- Holds down the lower edge of a 3 mm metal panel that lies flat on a robot's mast. Boxes rub up and down on that panel.
- Datum: the panel's lower edge, and the mast's front face behind it.
- The mast has a boss for a 3.5 mm tapping screw, 7 mm below the edge.
- The tab is screwed on first. The panel, painted on both faces, is then slid down behind it.
- In front, a lifting deck passes 11 mm from the mast's face. Its lowered top is 3 mm below the panel's edge.
- Boxes on the deck come to within 6 mm of the mast's face.
- Two a robot, 100 a year.

The tab has two limits in front of it: above the deck's top it may stand out less than 6 mm, and below it less than 11 mm. So the lip goes above, and the screw goes below.

The body is 22 mm wide and 5.5 mm thick, and lies on the mast under the panel. A lip rises 4 mm over the panel's face. It is 2 mm thick, so it stands 5.5 mm out, 0.5 mm clear of the boxes, and its front tapers toward the top so that a descending box slides off it. There is 0.3 mm under the panel's edge, so the panel doesn't stand on the tab.

Behind the lip, the step is 3.5 mm deep. The panel with its paint is about 3.15 mm thick, so it wouldn't slide into a step of 3 mm; here it has 0.35 mm of play.

The screw's 4 mm hole is 7 mm down. The head, about 2.9 mm high, ends below the deck's top and stands 8.4 mm out in all, which clears the deck by 2.6 mm.

A small stepped part in these numbers suits PA12 powder printing, packed in with larger parts. It is painted black.

The part in FreeCAD (millimetres):

```python
"""Panel tab. Holds the mast panel's lower edge, which is z = 0."""

import FreeCAD as App
import Part
from FreeCAD import Vector

MAST_PANEL_T = 3
STEP = MAST_PANEL_T + 0.5  # room for the paint on the panel's two faces, and play to slide it in
TAB = (22, 5.5, 14)

width, thick, height = TAB
corners = [(0, -height), (0, -0.3), (-STEP, -0.3), (-STEP, 4), (1 - thick, 4), (-thick, 2), (-thick, -height)]
points = [Vector(-width / 2, y, z) for y, z in corners]
profile = Part.Face(Part.makePolygon(points + points[:1]))
tab = profile.extrude(Vector(width, 0, 0))

rounded = Vector(0, -thick, -height)
tab = tab.makeFillet(1, [e for e in tab.Edges if e.CenterOfMass.distanceToPoint(rounded) < 1e-4])

tab = tab.cut(Part.makeCylinder(4 / 2, thick, Vector(0, -thick, -height / 2), Vector(0, 1, 0)))

result = tab
Part.show(result)
```
